A lever on an exercise machine hangs from a cross axle and ends in a fork that guides the front of a pedal. This part is the leg between them. At the top it meets a hub tube, 38 mm in diameter, lying crosswise; that hub's axis is the datum. At the bottom it meets the flat web of the fork, 32 mm by 38 mm, 552 mm below the datum and 88 mm further outboard. Both joints are welded. The pedal pushes up through the fork with as much as 750 N, and the leg swings through some 41° on every stride. Two per machine make 40,000 a year, the same piece for left and right.

The 88 mm sidestep governs: 750 N acting that far off the hub's line bends the top of the leg with 66 N m. A round tube of 28.6 × 3 has a section modulus of 1,400 mm³, so the stress is 47 MPa, and S355 leaves plenty for the welds and for hand forces.

I make the sidestep with two equal and opposite bends, at 120 and 235 mm below the hub. Both have a 64 mm radius, over twice the tube's diameter, so a mandrel bender forms them with one tool. About 100 mm of straight tube remains between them for the clamp.

The top is coped to the 38 mm hub, so the weld runs round a close joint. The bottom is cut square for the fork's web. The leg lies in one plane, so the same piece turned round serves the other side. It is powder-coated after welding.

The part in FreeCAD (millimetres):

```python
"""Swing arm."""

import math

import FreeCAD as App
import Part
from FreeCAD import Vector

LANE = 151
HUB = (38, 3)
PIVOT_Y = 3
PEDAL_BEND = 50
SWING_TUBE = (28.6, 3)
LEVER_BEND = 64
LEVER_Y = 116
SWING_KNEES, SWING_L, SWING_OUT = (120, 235), 552, LANE + PIVOT_Y + PEDAL_BEND - LEVER_Y
COPE_FROM = 12

# Each bend starts and ends this far from its knee
turn = math.atan2(SWING_OUT, SWING_KNEES[1] - SWING_KNEES[0])
back = LEVER_BEND * math.tan(turn / 2)
dy, dz = back * math.sin(turn), back * math.cos(turn)

# The middle of each bend, from its upright end
mid_y = LEVER_BEND * (1 - math.cos(turn / 2))
mid_z = LEVER_BEND * math.sin(turn / 2)

start = Vector(0, 0, -COPE_FROM)
p1 = Vector(0, 0, -SWING_KNEES[0] + back)
p2 = Vector(0, dy, -SWING_KNEES[0] - dz)
p3 = Vector(0, SWING_OUT - dy, -SWING_KNEES[1] + dz)
p4 = Vector(0, SWING_OUT, -SWING_KNEES[1] - back)
end = Vector(0, SWING_OUT, -SWING_L)

SWING_ARM_PATH = Part.Wire([
    Part.LineSegment(start, p1).toShape(),
    Part.Arc(p1, p1 + Vector(0, mid_y, -mid_z), p2).toShape(),
    Part.LineSegment(p2, p3).toShape(),
    Part.Arc(p3, p4 + Vector(0, -mid_y, mid_z), p4).toShape(),
    Part.LineSegment(p4, end).toShape(),
])


def sweep_circle(radius):
    profile = Part.Wire([Part.Circle(start, Vector(0, 0, 1), radius).toShape()])
    return SWING_ARM_PATH.makePipeShell([profile], True, False)


tube = sweep_circle(SWING_TUBE[0] / 2).cut(sweep_circle(SWING_TUBE[0] / 2 - SWING_TUBE[1]))

# The seat that a hole saw cuts through the tube
reach = SWING_TUBE[0] / 2 + 1
cope = Part.makeCylinder(HUB[0] / 2, 2 * reach, Vector(0, -reach, 0), Vector(0, 1, 0))

result = tube.cut(cope)
Part.show(result)
```
